The tip bar of a combat robot's lifting arm is titanium and has round ends, 19.05 mm in diameter. On each end, 109 mm from the centreline, sits a short guard that points rearward and keeps an opponent's edge from dropping in behind the bar. With the arm down, a crank lies under it: its top is 4 mm below the bar's axis at 40 mm behind that axis. An actuator's fork begins 49 mm behind the axis. The guard moves up and forward with the arm, away from both. It takes glancing blows and must stay put on the bar without loose parts. Two are needed a year.

A teardrop, cut by laser from 6.35 mm titanium sheet, does this with one hole and no screws. Grade 2 matches the bar and bends before it breaks.

- The hole is reamed to 19.00 mm, so the finger is pressed on with 0.05 mm of grip.
- The ring has an outside radius of 13.5 mm, which leaves 4 mm of wall. The grip stretches it to 105,000 x 0.05 / (2 x 19.05) x (1 + 19²/27²), about 206 MPa, under the yield of 275.
- The tail ends 37 mm behind the axis, 12 mm short of the fork.
- It narrows to a radius of 4 mm at its end, because the crank's top is close underneath.

Only friction holds it against turning. A heavy blow on the tail may twist it round the bar, and it can then be knocked back.

CAD program (CadQuery, mm):

```python
"""Tip finger."""

import math
import cadquery as cq

BORE_LEAD = 0.3
BAR_D = 19.05
FINGER_T = 6.35
FINGER_R = 13.5
FINGER_TAIL = 33
TAIL_R = 4


def polar(radius, degrees, centre=(0, 0)):
    return centre[0] + radius * math.cos(math.radians(degrees)), centre[1] + radius * math.sin(math.radians(degrees))


tail = (-FINGER_TAIL, 0)
out = math.degrees(math.acos((TAIL_R - FINGER_R) / FINGER_TAIL))  # direction of the tangent points
bore_d = BAR_D - 0.05

result = (
    cq.Workplane("XY")
    .moveTo(*polar(FINGER_R, -out))
    .threePointArc((FINGER_R, 0), polar(FINGER_R, out))
    .lineTo(*polar(TAIL_R, out, tail))
    .threePointArc((-FINGER_TAIL - TAIL_R, 0), polar(TAIL_R, -out, tail))
    .close()
    .extrude(FINGER_T)
    .faces(">Z")
    .workplane(origin=(0, 0, FINGER_T))
    .cskHole(bore_d, bore_d + 2 * BORE_LEAD, 90)
)
```
